At the front of a drone's left boom, a streamlined shell holds a lift motor and its speed controller on a 22 mm carbon tube; all places are from the tube's front end, on its axis. The motor, 66 mm across, stands 54 mm ahead with its base 3 mm up, leaned 4° outward, on a 44 × 52 × 4 mm plate with four M3 screws from below on 33 × 42 mm; it lifts 78 N, twists 2.1 N m and needs cooling air. The controller, 26 × 60 × 13 mm with screws 68 mm apart, sits 163 mm aft with its finned face 24.5 mm down, in the airstream, and the next shell meets this one 229 mm aft with a 4 mm peg 19 mm down and 8 mm cable ways 14.5 mm to each side, 9 mm down. The yearly need is 60.

A hollow pod with a leaned motor seat and an open controller bay would need a mould with several loose cores. At 60 a year, sintered PA12 is simpler. The wall is 1.1 mm.

The motor sits in a 68 mm well. Under its plate is a 4 mm floor with holes for metal spacers, so the M3 screws clamp metal to metal and do not creep loose. A 42 mm opening and two side windows in the floor pass air and the motor leads.

The tube ends short of the motor, so the shell carries the thrust back to it. Long glue lands at the tube's front, 24 mm in all, and another at the rear joint take this as a couple. A 4 mm bulkhead closes round the tube's end, with an 18 mm hole for a lead into the tube.

The controller lies in a window in the underside, screwed to two lugs. A 4.4 mm hole takes the peg that sets the pod's angle.

CAD program (FreeCAD, mm):

```python
"""Left front boom: x outward, y aft, z up; the tube's front end, on its axis, is at (0, 262, 380)."""

import math
import FreeCAD as App
import Part
from FreeCAD import Vector

SEAT = 0.4
GAP = 0.3  # room on each side of the controller and of the mount screws' washers
PILOT_22 = 1.7
WALL = 1.1
SPACER_D = {3: 6, 5: 8}  # by thread; metal spacers take the screws' preload through the shells
END_RIB = 1.5
TUBE_COLLAR = (1.2, 8)  # wall and length of the glue lands at each end of a shell
BOOM_Z = 380
BOOM = (
    (140, 4, 366, 372, 369, 0.5), (145, 15, 363, 379, 369, 0.8), (158, 28, 360, 386, 369, 1), (178, 37, 358, 392, 369, 1),
    (208, 41, 356, 396, 369, 1), (240, 36, 355, 398, 368, 1), (270, 26, 354, 398, 367, 1), (310, 22, 354, 397, 366, 1),
    (430, 22, 354, 398, 366, 1), (480, 22, 353, 404, 365, 1), (530, 23, 352, 417, 365, 1), (575, 23, 351, 428, 365, 1),
    (620, 23, 351, 432, 365, 1), (780, 23, 352, 432, 367, 1), (850, 21, 352, 409, 369, 1), (950, 21, 353, 402, 373, 1),
    (1050, 21, 358, 402, 377, 1), (1090, 26, 360, 402, 379, 1), (1127, 36, 363, 403, 380, 1), (1160, 41, 365, 402, 380, 1),
    (1195, 36, 365, 400, 380, 1), (1228, 22, 365, 397, 380, 0.6), (1258, 16, 365, 396, 380, 0.1), (1335, 15, 365, 395, 380, 0))
BOOM_FORM = ((2.7, 0.08), (2.4, 0.4))
BOOM_JOINTS = (491, 864)
BOOM_TUBE = (22, 20)
BOOM_TUBE_Y = (262, 1346)
BOOM_WAY_X, BOOM_WAY_Z, BOOM_WAY_D, BOOM_PEG_Z = 14.5, 371, 8, 361
ESC, ESC_LUG, ESC_HOLES = (26, 60, 13), 2, 68
ESC_SEATS = [App.Placement(Vector(0, 425, 355.5), App.Rotation()), App.Placement(Vector(0, 940, 354), App.Rotation())]
MOTOR_LEAN = 4  # outward, for yaw authority
FRONT_MOTOR = App.Placement(Vector(0, 208, 383), App.Rotation(Vector(0, 1, 0), MOTOR_LEAN))
PLATE_T = 4
MOUNT_HOLES = (33, 42)
MOUNT_FLOOR = 4
MOTOR_PCD = 32
WELL_D = 68
LEAD_X = 27.5
WASHERS = {3: (3.2, 9, 0.8), 4: (4.3, 9, 0.8), 5: (5.3, 10, 1), 8: (8.4, 16, 1.6)}  # ISO 7089, M3 to ISO 7093: bore, outside, thickness
FAR = 2000


def block(x=(-FAR, FAR), y=(-FAR, FAR), z=(-FAR, FAR)):
    return Part.makeBox(x[1] - x[0], y[1] - y[0], z[1] - z[0], Vector(x[0], y[0], z[0]))


def about(middle, width):
    return middle - width / 2, middle + width / 2


def rod(d, start, end):
    way = Vector(*end) - Vector(*start)
    return Part.makeCylinder(d / 2, way.Length, Vector(*start), way)


def post(d, x, y, z0, z1):
    return rod(d, (x, y, z0), (x, y, z1))


def lengthwise(d, x, z, y0, y1):
    return rod(d, (x, y0, z), (x, y1, z))


def grid(dx, dy):
    return [(i * dx / 2, j * dy / 2) for i in (-1, 1) for j in (-1, 1)]


def placed(shapes, placement):
    return [shape.transformed(placement.toMatrix()) for shape in shapes]


def running(steps):
    """The running totals of the steps, from 0."""
    totals = [0.0]
    for step in steps:
        totals.append(totals[-1] + step)
    return totals


def rank(keys, value):
    """How many of the rising keys are not above the value."""
    return sum(1 for key in keys if key <= value)


def stride(a, b):
    return math.hypot(b[0] - a[0], max(abs(v - u) for u, v in zip(a[1:4], b[1:4])))


def faired(rows):
    """Close rows on curves that pass through the given ones and never overshoot them."""
    steps = [stride(a, b) for a, b in zip(rows, rows[1:])]
    rates = [[(v - u) / h for u, v in zip(a, b)] for a, b, h in zip(rows, rows[1:], steps)]
    slopes = [rates[0], *([2 * p * q / (p + q) if p * q > 0 else 0 for p, q in zip(a, b)] for a, b in zip(rates, rates[1:])), rates[-1]]
    return [[(1 + 2 * t) * (1 - t) ** 2 * a + t * (1 - t) ** 2 * h * p + t * t * (3 - 2 * t) * b + t * t * (t - 1) * h * q
             for a, b, p, q in zip(rows[k], rows[k + 1], slopes[k], slopes[k + 1])]
            for k, h in enumerate(steps) for t in (i / 40 for i in range(40))] + [list(rows[-1])]


def spline(points, first, last):
    """A cubic through the points at parameters 0, 1, 2..., with the given derivatives at its ends."""
    n = len(points) - 1
    slopes, weights = [first], [0.0]
    for k in range(1, n):
        weight = 1 / (4 - weights[-1])
        slopes.append(((points[k + 1] - points[k - 1]) * 3 - slopes[-1]) * weight)
        weights.append(weight)
    slopes.append(last)
    for k in range(n - 1, 0, -1):
        slopes[k] = slopes[k] - slopes[k + 1] * weights[k]
    poles = [points[0], points[0] + first * (1 / 3)]
    for k in range(n - 1):
        near = points[k] + slopes[k] * (1 / 3)
        far = points[k + 1] - slopes[k + 1] * (1 / 3)
        poles.append(far * 2 - near)
    poles += [points[n] - last * (1 / 3), points[n]]
    curve = Part.BSplineCurve()
    curve.buildFromPolesMultsKnots(poles, [4] + [1] * (n - 1) + [4], [float(k) for k in range(n + 1)], False, 3)
    return curve.toShape()


def section(rows, form, y, wall=0.0):
    """The outline of a chined body at y, or of the room that lies a wall further in."""
    line = faired(rows)
    k = min(max(rank([r[0] for r in line], y), 1), len(line) - 1)
    a, b = line[k - 1], line[k]
    _, half, low, high, chine, character = (u + (v - u) * (y - a[0]) / (b[0] - a[0]) for u, v in zip(a, b))
    side, under, over = (wall * math.hypot(1, (b[i] - a[i]) / (b[0] - a[0])) for i in (1, 2, 3))
    half, edges = half - 1.1 * side, []
    for rise, (full, lean) in zip((high - over - chine, low + under - chine), form):
        power, inset = 2 / (2 + (full - 2) * character), min(lean * character * abs(rise), 0.6 * half)
        turns = [k * math.pi / 200 for k in range(201)]
        ups = [math.sin(t) ** power if 0 < k < 200 else 0 for k, t in enumerate(turns)]
        fine = [Vector((half - inset * r) * math.copysign(abs(math.cos(t)) ** power, math.cos(t)), y, chine + rise * r)
                for t, r in zip(turns, ups)]
        run = running((q - p).Length for p, q in zip(fine, fine[1:]))
        points = [fine[0]]
        for k in range(1, 12):
            s = run[-1] * k / 12
            i = rank(run, s) - 1
            points.append(fine[i] + (fine[i + 1] - fine[i]) * ((s - run[i]) / (run[i + 1] - run[i])))
        points.append(fine[-1])
        first, last = (Vector(-inset, 0, way * rise).normalize() * (run[-1] / 12) for way in (1, -1))
        edges.append(spline(points, first, last))
    return Part.Wire(edges)


def body(rows, form, y0, y1, wall=0.0, step=18):
    """A smooth solid from y0 to y1, lofted through sections at even steps along its outline."""
    line = faired(rows)
    run = running(stride(a, b) for a, b in zip(line, line[1:]))
    ys = [r[0] for r in line]

    def between(value, keys, values):
        k = min(max(rank(keys, value), 1), len(keys) - 1)
        return values[k - 1] + (values[k] - values[k - 1]) * (value - keys[k - 1]) / (keys[k] - keys[k - 1])

    s0, s1 = between(y0, ys, run), between(y1, ys, run)
    count = max(round((s1 - s0) / step), 4)
    sections = [section(rows, form, between(s0 + (s1 - s0) * k / count, run, ys), wall) for k in range(count + 1)]
    return Part.makeLoft(sections, True, False, False, 8)


def boom(y0, y1, wall=0.0):
    return body(BOOM, BOOM_FORM, y0, y1, wall, 12)


def controller_lugs(esc):
    return placed([block((-6, 6), about(side * ESC_HOLES / 2, 11), (-9, 7)) for side in (-1, 1)], esc)


def controller_window(esc):
    """A speed controller lies in the skin with its fins in the airstream."""
    cuts = [block(about(0, ESC[0] + 2 * GAP), about(0, ESC[1] + 2 * GAP), (-8, 8)), block(about(0, 9), about(0, ESC_HOLES + 9), (-8, ESC_LUG)),
            *(post(PILOT_22, 0, y, -8, 8) for y in about(0, ESC_HOLES))]
    return placed(cuts, esc)


def boom_bores():
    """The seat of the tube, and a cable way on each side of it."""
    ways = [lengthwise(BOOM_WAY_D, side * BOOM_WAY_X, BOOM_WAY_Z, *about(y, 24)) for side in (-1, 1) for y in (BOOM_TUBE_Y[0] + 4, *BOOM_JOINTS)]
    return [lengthwise(BOOM_TUBE[0] + SEAT, 0, BOOM_Z, *BOOM_TUBE_Y), *ways]


def boom_collars(*joints):
    wall, length = TUBE_COLLAR
    return [lengthwise(BOOM_TUBE[0] + SEAT + 2 * wall, 0, BOOM_Z, *about(y, 2 * length)) for y in joints] + [lengthwise(7, 0, BOOM_PEG_Z, *about(y, 12)) for y in BOOM_JOINTS]


def pod(y0, y1, motor, esc, room, solid, cuts):
    """An end of a boom, with the well of its motor and the window of its controller."""
    part = boom(y0, y1)
    part = part.cut(boom(*room, WALL).cut([*solid, *controller_lugs(esc), *boom_collars(*BOOM_JOINTS)]))
    part = part.cut([*boom_bores(), *placed([post(WELL_D, 0, 0, -PLATE_T, 40)], motor), *controller_window(esc), *cuts])
    part = part.cut([lengthwise(4 + SEAT, 0, BOOM_PEG_Z, *about(y, 10)) for y in BOOM_JOINTS])
    return part.removeSplitter()


def mount_ways(d, z):
    """The ways up to a motor plate's screws; the motor's cooling air passes through them."""
    return [post(d, x, y, -40, z) for x, y in grid(*MOUNT_HOLES)]


def make_left_front_boom():
    start, floor = BOOM_TUBE_Y[0], -PLATE_T - MOUNT_FLOOR
    solid = [*placed([post(WELL_D + 3, 0, 0, floor, 40)], FRONT_MOTOR), block(y=(start - 2, start + 2)),
             *boom_collars(start + TUBE_COLLAR[1], start + 2 * TUBE_COLLAR[1])]
    windows = [block(about(side * LEAD_X, 9), about(0, 26), (floor - 1, 0)) for side in (-1, 1)]
    cuts = [*windows, post(MOTOR_PCD + 10, 0, 0, floor - 1, 0), *mount_ways(SPACER_D[3] + SEAT, 0), *mount_ways(WASHERS[3][1] + 2 * GAP, floor)]
    return pod(BOOM[0][0], BOOM_JOINTS[0], FRONT_MOTOR, ESC_SEATS[0], (BOOM[1][0] + 3, BOOM_JOINTS[0] - END_RIB), solid,
               [*placed(cuts, FRONT_MOTOR), lengthwise(BOOM_TUBE[1] - 2, 0, BOOM_Z, start - 3, start + 1)])


result = make_left_front_boom()
Part.show(result)
```
